Each of a laboratory sampler's three axes is drawn by a GT2 toothed belt, and this part ties one strand to the moving carriage. Heights count from the carriage's flat face. The belt is 6 mm wide and stands on edge between 14 and 20 mm. Its smooth back, 0.75 mm thick without the teeth, lies in the plane y = 0, and its teeth, 2 mm apart, point to +y. The returning strand runs on that side, 12 mm away. The carriage has two M3 threads at y = -6.5, 10 mm apart along the belt. The belt pulls with up to 65 N in either direction and reverses with every move. It is already closed round its pulleys when it is fitted, so it has to go in sideways from the outer edge, without tools, and must not work its way out. We need 450 a year in a dry, indoor machine.

The belt goes in sideways, so the clamp is a post with an open slot on a screwed foot. The foot lies on the belt's smooth side, where the threads are and no strand runs.

The slot is 0.8 mm wide for a back of 0.75. In its inner jaw are round grooves of 1.1 mm, 2 mm apart, that take the teeth. Over 18 mm eight of them are whole, so 65 N come to about 8 N a tooth. The slot's mouth is flared, and behind it a barb narrows the way to 0.5 mm. At these sizes the belt is pushed past it and then can't creep out.

Grooves, barb and slot would need a mould with fine cores. At 450 a year I print the clamp in PA12 powder, which is tough enough for the barb. But such a print holds only about ±0.2 mm, and the slot's play is 0.05: the slot can come out 0.6 to 1.0 mm wide, and the way past the barb 0.3 to 0.7. At the narrow end the belt may not go in by hand, and at the wide end the barb can overlap its back by as little as 0.05 mm. So the slot's width must be corrected after a trial print, and every clamp tried with a piece of belt before it is fitted: one that doesn't take the belt by hand and hold it is scrapped.

At its root the post is 7.5 x 18 mm. A pull of 65 N, 12 mm above, gives about 2 N/mm².

CAD program (CadQuery, mm):

```python
"""Belt clamp. The belt's back lies at y = 0, and its teeth sit in the grooves of the inner jaw. It is pushed in past a barb."""

import cadquery as cq

BOTH = (-1, 1)
CLEAR = {3: 3.4, 4: 4.5, 5: 5.5, 6: 6.6}
BELT_T = 0.75
CLAMP_L, CLAMP_H, CLAMP_BASE = 18, 22, 5
CLAMP_SCREWS = [(u * 5, -6.5) for u in BOTH]


def block(x0, x1, y0, y1, z0, z1, r):
    return (
        cq.Workplane("XY", origin=(x0, y0, z0))
        .box(x1 - x0, y1 - y0, z1 - z0, centered=False)
        .edges("|Z")
        .fillet(r)
    )


half, floor, barb = CLAMP_L // 2, 13.8, CLAMP_H - 1.7

base = block(-half, half, -10, 4.5, 0, CLAMP_BASE, r=1)
jaws = block(-half, half, -3, 4.5, CLAMP_BASE, CLAMP_H, r=1)

slot = (
    cq.Workplane("YZ")
    .polyline([
        (0, floor),
        (BELT_T + 0.05, floor),
        (BELT_T + 0.05, CLAMP_H),
        (-0.4, CLAMP_H),
        (0.3, barb + 0.5),
        (0.3, barb),
        (0, barb),
    ])
    .close()
    .extrude(half, both=True)
)
grooves = (
    cq.Workplane("XY", origin=(0, BELT_T + 0.2, floor))
    .pushPoints([(x, 0) for x in range(-half, half + 1, 2)])
    .circle(1.1 / 2)
    .extrude(CLAMP_H - floor)
)
screws = (
    cq.Workplane("XY")
    .pushPoints(CLAMP_SCREWS)
    .circle(CLEAR[3] / 2)
    .extrude(CLAMP_BASE)
)

result = base.union(jaws).cut(slot).cut(grooves).cut(screws)
```
